The exoskeleton's aluminium foot plate needs a sole that grips indoor floors and keeps dirt out of the plate's windows.

Coordinates lie in the plate: x to the rear from the ankle, y outward from the shoe's middle.

- Plate outline as (x, y, corner radius): (-235, -58, 55), (-235, 62, 55), (-90, 62, 60), (-58, 83, 8), (50, 83, 8), (50, 45, 15), (65, 25, 35), (65, -44, 42), (-20, -46, 80), (-58, -62, 30), (-150, -62, 200).
- Ten windows lie within it.
- Screw heads stand below the plate and must stay off the floor, and within reach of a driver. Three are 9.5 mm across and 2.75 high, at (-38, 70), (-4, 70), (30, 70). Six are 6.6 across and 2.9 high, at (-124, ±56.5), (-110, ±56.5), (54.4, ±16.1).
- Left and right feet mirror each other.
- 50 a year.

A flat sole with a free outline can be cut from rubber sheet, without a mould.

I take 4 mm sheet. The tallest screw head is 2.9 mm, so it stays 1.1 mm clear of the floor. Each head gets its own hole, 11 mm for the large ones and 8 mm for the small, so the screws can be undone with the sole in place.

Apart from these nine holes the sheet is unbroken. Glued to the plate's underside, it closes all the windows from below.

The outline follows the plate and stands 2 mm beyond it all round, so that rubber, not the aluminium edge, meets a door frame or the other foot first. Both faces are alike, so one cut shape turned over serves the other foot.

The part in CadQuery (millimetres):

```python
"""Tread. It closes the foot plate's windows against the ground."""

from math import cos, radians, sin, tan
import cadquery as cq

TREAD = 4
FOOT_Z = -70
FOOT = [(-235, -58, 55), (-235, 62, 55), (-90, 62, 60), (-58, 83, 8), (50, 83, 8), (50, 45, 15), (65, 25, 35), (65, -44, 42), (-20, -46, 80), (-58, -62, 30), (-150, -62, 200)]
BASE_SCREWS = (-38, -4, 30)
BINDING_SCREWS = (-124, -110)
BINDING_SCREW_Z = 56.5
HEEL = (20, 41, 70)  # centre, radius, height
HEEL_SCREWS = (-25, 25)  # degrees


def corner_arcs(corners):
    """Start, middle and end of the arc at each corner (x, y, radius)."""
    points, arcs = [cq.Vector(x, y, 0) for x, y, _ in corners], []
    for k, (here, (_, _, radius)) in enumerate(zip(points, corners)):
        come, go = (here - points[k - 1]).normalized(), (points[(k + 1) % len(points)] - here).normalized()
        turn, inward = come.getAngle(go), (go - come).normalized()
        leg, centre = radius * tan(turn / 2), here + inward * (radius / cos(turn / 2))
        arcs.append((here - come * leg, centre - inward * radius, here + go * leg))
    return arcs


def outline(corners, z):
    """A polygon with a radius at each corner, at height z."""
    (start, middle, end), *others = corner_arcs(corners)
    sketch = cq.Workplane("XY", origin=(0, 0, z)).moveTo(start.x, start.y).threePointArc(middle, end)
    for start, middle, end in others:
        sketch = sketch.lineTo(start.x, start.y).threePointArc(middle, end)
    return sketch.close()


def sole_screws():
    """Ankle base, then binding and heel cup, seen from below with the middle of the shoe at y = 0."""
    binding = [(x, side * BINDING_SCREW_Z) for x in BINDING_SCREWS for side in (1, -1)]
    return [(x, -FOOT_Z) for x in BASE_SCREWS], binding + heel_screws()


def heel_screws():
    return [(HEEL[0] + (HEEL[1] - 3) * cos(radians(angle)), (HEEL[1] - 3) * sin(radians(angle))) for angle in HEEL_SCREWS]


base, plastic = sole_screws()
tread = (
    outline(FOOT, -TREAD / 2)
    .offset2D(2)
    .extrude(TREAD)
    .faces(">Z").workplane(origin=(0, 0, 0))
    .pushPoints(base).hole(11)
    .faces(">Z").workplane(origin=(0, 0, 0))
    .pushPoints(plastic).hole(8)
)

result = tread
```
